- Job: a blue window on top of a toy robot's head. It covers an infrared receiver, which must see a handset from every side.
- Datum: the top face of the receiver's board, with the dome's axis as centre. The dome stands on this board, which is 42 × 18 mm.
- Receiver: case 5 × 7 mm, up to 4.2 mm off the axis; case top at 9.6 mm, lens top at 11.6 mm.
- Above the board, a fixed collar holds the dome down. Its lower face is at 1.2 mm, 29.4 mm across outside. Its bore is 27.1 mm, opening at 40° to 27.8 mm at the lower edge.
- The head is round: at the edge of the bore its surface is at 8.0 mm to left and right, and at 6.2 mm in front and behind. The dome may rise to 16 mm.
- Load: 110 N straight down; falls from 850 mm.
- Indoor use, 100,000 a year.

The dome must pass infrared and survive a push of 110 N and falls, so I mould it in clear blue polycarbonate. It is not made to be stood on: an adult's heel, at some 700 N, would break its flange. Its inside is matt, to scatter the beam onto the receiver from all round.

The skirt is 26.6 mm across, 0.25 mm clear of the bore on each side, and tapers for the mould. The wall is 1.3 mm. The top reaches 13.7 mm, so its inside clears the receiver's lens by 0.8 mm.

A flange 1.2 mm thick and 29.4 mm across fits under the collar, so the dome cannot be pulled out. Its outer root has a 0.6 mm radius, which the collar's bevel clears; a 1.8 mm radius inside keeps the bend even in thickness.

The board is narrower than the foot and carries only some 39 mm of its rim. There, 110 N acting 1.6 mm off the wall bends the flange at about 20 MPa, which polycarbonate takes.

The part in CadQuery (millimetres):

```python
"""Crown dome. Its inside is matt, and scatters the handset's beam from every side onto the receiver."""

import math

import cadquery as cq

FLANGE_T = 1.2
DOME_R, DOME_EDGE_V, DOME_TOP_V, DOME_FOOT_V = 13.3, 39.8, 45.7, 32
DOME_WALL, DOME_ROOT_R = 1.3, 0.6

edge, top, wall = DOME_EDGE_V - DOME_FOOT_V, DOME_TOP_V - DOME_FOOT_V, DOME_WALL


def crown_mid(x, z, apex):
    """A point midway on the arc that leaves the axis level at apex and ends at (x, z)."""
    rise = apex - z
    radius = (x**2 + rise**2) / (2 * rise)
    mid_x = math.hypot(x, rise) / 2
    return mid_x, apex - radius + math.sqrt(radius**2 - mid_x**2)


inner, outer = (DOME_R - wall - 0.1, edge - 0.7), (DOME_R - 0.1, edge)
dome = (
    cq.Workplane("XZ")
    .moveTo(0, top - wall)
    .threePointArc(crown_mid(*inner, top - wall), inner)
    .lineTo(DOME_R - wall, 0)
    .lineTo(DOME_R + 1.4, 0)
    .lineTo(DOME_R + 1.4, FLANGE_T)
    .lineTo(DOME_R, FLANGE_T)
    .lineTo(*outer)
    .threePointArc(crown_mid(*outer, top), (0, top))
    .close()
    .revolve(360, (0, 0, 0), (0, 1, 0))
)
for corner_r, radius in ((DOME_R, DOME_ROOT_R), (DOME_R - wall, DOME_ROOT_R + FLANGE_T), (inner[0], wall)):
    dome = dome.edges("%CIRCLE").filter(lambda e: abs(e.radius() - corner_r) < 1e-3).fillet(radius)

result = dome
```
